This rail is the moving raceway on one side of a small cryogenic stage. Datum: middle of the ball row at mid travel; x along the travel, y towards the moving bar, z up. Sizes in mm.

- Four 2 mm balls, 2.5 apart, share a 10 N preload along y. They shift up to 0.95 each way relative to the rail.
- A cage 0.8 thick is centred on y 0.
- The rail is bonded into the bar's recess: floor at y 1.85, mouth at y 1.07, 5 high, x ±7.5, with slightly rounded inside corners.
- A stop plate, 1 thick and 1 high, is bonded to the rail at x 4.9 to 5.9, top at z 2.48. It takes 5 N towards +x.
- The rail moves ±1.5. Fixed parts lie below y 0.9 above z 1.7 (x ±3.4), and below y 0.65 beyond x 7.5.
- No grease, no magnetism, 1 K. 300 a year.

Dry balls under point contact need a hard, non-magnetic race: zirconia, milled green, fired and diamond ground.

A back plate, 14.3 × 4.96 × 0.8, fits the recess's height with 0.02 for glue above and below. Its 0.2 chamfers clear the recess's corners. A tongue 10 long and 2.6 high reaches forward to y 0.5, which leaves the cage 0.1. With the outer balls at 3.75 + 0.95 = 4.7, 0.3 of raceway remains beyond them.

The groove is a 90° V, so each contact carries 10/4/√2 = 1.8 N. Its root is round, and runs out at both ends to let the grinding wheel through.

A small ramp, 0.25 high at x 5.9, backs the stop plate, so the 5 N does not rest on glue alone: 5/(0.25 × 1) = 20 MPa. It tapers away over 0.9 and stays above y 0.65, clear of the fixed wall.

CAD program (OpenSCAD, mm):

```openscad
// Guide rail. The origin is the middle of the row of balls.

$fn = 96;
eps = 0.01;

SIDE = 16;
HALF = SIDE / 2;
TRAVEL = 3;
GLUE = 0.04;
BAR_L = 15;
BAR_W = 3;
BAR_Y = -2.65;
BAR_FLANK = BAR_Y - BAR_W / 2;
BALL_D = 2;
ROW_Y = 5.2;
ROW_GAP = 1;
RACE_L = 10;
RACE_H = 2.6;
RACE_T = 1.3;
RACE_ROOT_R = 0.6;
RAIL_L = 14.3;
RAIL_H = 5;
RAIL_T = 0.8;
RAIL_CHAMFER = 0.2;  // clears the ground corners of the bar's recess
BLOCK_L = 6.8;
STOP_X = BLOCK_L / 2 + TRAVEL / 2;
STOP_T = 1;
STOP_H = 1;
SHOULDER_W = 0.25;  // backs the stop plate, and passes the fixed wall beyond x 7.5

stock = 0;

flank = ROW_Y + BAR_FLANK;
top = (RAIL_H - GLUE) / 2;
shoulder = STOP_X + STOP_T;

// 90 degree Vs with round roots, either side of a row of balls on the x axis; stock is left for grinding.
module race_groove(stock) {
    r = RACE_ROOT_R - 3 * stock;
    rotate([90, 0, 90])
        linear_extrude(2 * HALF, center = true)
            rotate(45)
                offset(r = r)
                    square(BALL_D - 2 * stock - 2 * r, center = true);
}

module rail_bar(stock) {
    back = flank + RAIL_T + stock;
    h = top + stock;
    c = RAIL_CHAMFER + 2 * stock;
    translate([-BAR_L / 2, 0, 0])
        rotate([90, 0, 90])
            linear_extrude(RAIL_L)
                polygon([
                    [flank, -h], [back - c, -h], [back, -h + c],
                    [back, h - c], [back - c, h], [flank, h]
                ]);
}

// Tongue with the raceway, and the shoulder that backs the stop plate
union() {
    difference() {
        union() {
            rail_bar(stock);
            translate([-RACE_L / 2, ROW_GAP / 2, -RACE_H / 2])
                cube([RACE_L, RACE_T, RACE_H]);
        }
        race_groove(stock);  // its root runs out at both ends, for the wheel
    }
    translate([0, 0, top - STOP_H])
        linear_extrude(STOP_H)
            polygon([
                [shoulder, flank + eps], [shoulder, flank - SHOULDER_W],
                [RAIL_L - BAR_L / 2, flank], [RAIL_L - BAR_L / 2, flank + eps]
            ]);
}
```
